Two columns carry a moving camera target across a car lane. You design the member that ties their tops.

The columns are aluminium profile, 200 mm across the lane and 100 mm along it, with 10 mm slots at 50 mm pitch on every side. Their inner faces are 4,040 mm apart and their tops 3,300 mm above the floor. Corner plates will bolt across the joint on the rear face, which should be flush.

Diagonal braces of the same width meet the underside. Their centrelines arrive 790 mm from each column, and on the left a further one at 1,310 mm. Allow for bolting them at those places, and for small shifts on site. When the target starts and stops it pushes the frame sideways with up to 1.1 kN. Indoors; 12 a year.

The joints decide the choice. The same 200 × 100 profile as the columns, with 3 mm walls, brings the faces flush and the slots to the same pitch. Corner and brace plates then bolt on with slot nuts, anywhere along the length, so site adjustment costs no drilling.

The 200 mm side stands upright, where it resists the bending that the braces bring in. A welded steel beam could be as stiff, but would need machined pads and drilled holes at each brace.

The beam is sawn square to 4,040 mm, the gap between the columns. Its ends stay plain: the plates hold it by its rear slots, so end threads would do nothing. It is 6063-T6, anodised.

CAD program (FreeCAD, mm):

```python
"""Cross beam, centred on the origin. z runs along it, across the lane; x points up when it is in place, and y along the lane."""

import FreeCAD as App
import Part
from FreeCAD import Vector


def grid(xs, ys, zs=(0,)):
    return [(x, y, z) for x in xs for y in ys for z in zs]


def both(half, middle=0):
    return (middle - half, middle + half)


def row(count, pitch, middle=0):
    return [middle + (k - (count - 1) / 2) * pitch for k in range(count)]


Z = Vector(0, 0, 1)
SIDES = (-1, 1)
PROFILE_W, PROFILE_H, PROFILE_WALL, SLOT_PITCH, CORE_D = 200, 100, 3, 50, 10.2
SLOT_W, SLOT_LIP, SLOT_ROOM, SLOT_DEPTH = 10.2, 4.5, 20, 13.5  # slot 10
WIDE_SLOTS, NARROW_SLOTS = row(4, SLOT_PITCH), row(2, SLOT_PITCH)
CORES = grid(both(WIDE_SLOTS[-1]), NARROW_SLOTS)
COLUMN_X = 2120
INNER_X, OUTER_X = both(PROFILE_W / 2, COLUMN_X)


def portal_profile(length, wall=PROFILE_WALL):
    def block(w, h, top, place=App.Placement()):
        """A block as long as the profile, from top down by h in y, moved to place."""
        box = Part.makeBox(w, h, length, Vector(-w / 2, top - h, -length / 2))
        return box.transformed(place.toMatrix())

    mouths = [App.Placement(Vector(x, s * PROFILE_H / 2, 0), App.Rotation(Z, 90 * s - 90)) for x in WIDE_SLOTS for s in SIDES]
    mouths += [App.Placement(Vector(s * PROFILE_W / 2, y, 0), App.Rotation(Z, -90 * s)) for y in NARROW_SLOTS for s in SIDES]

    outside = block(PROFILE_W, PROFILE_H, PROFILE_H / 2)
    outside = outside.makeFillet(3, [e for e in outside.Edges if abs(e.Length - length) < 1e-6])

    # the hollows are what the web, the slot walls and the cores leave free
    solid_parts = [block(wall, PROFILE_H, PROFILE_H / 2)]
    solid_parts += [block(SLOT_ROOM + 2 * wall, SLOT_DEPTH + wall, 0, mouth) for mouth in mouths]
    solid_parts += [block(20, 20, 10, App.Placement(Vector(*core), App.Rotation())) for core in CORES]
    hollows = block(PROFILE_W - 2 * wall, PROFILE_H - 2 * wall, PROFILE_H / 2 - wall).cut(solid_parts)

    slots = []
    for mouth in mouths:
        slots.append(block(SLOT_W, SLOT_DEPTH, 0, mouth))
        slots.append(block(SLOT_ROOM, SLOT_DEPTH - SLOT_LIP, -SLOT_LIP, mouth))
    bores = [Part.makeCylinder(CORE_D / 2, length, Vector(x, y, -length / 2)) for x, y, _ in CORES]

    return outside.cut(hollows.Solids).cut(slots).cut(bores).removeSplitter()


result = portal_profile(2 * INNER_X)
Part.show(result)
```
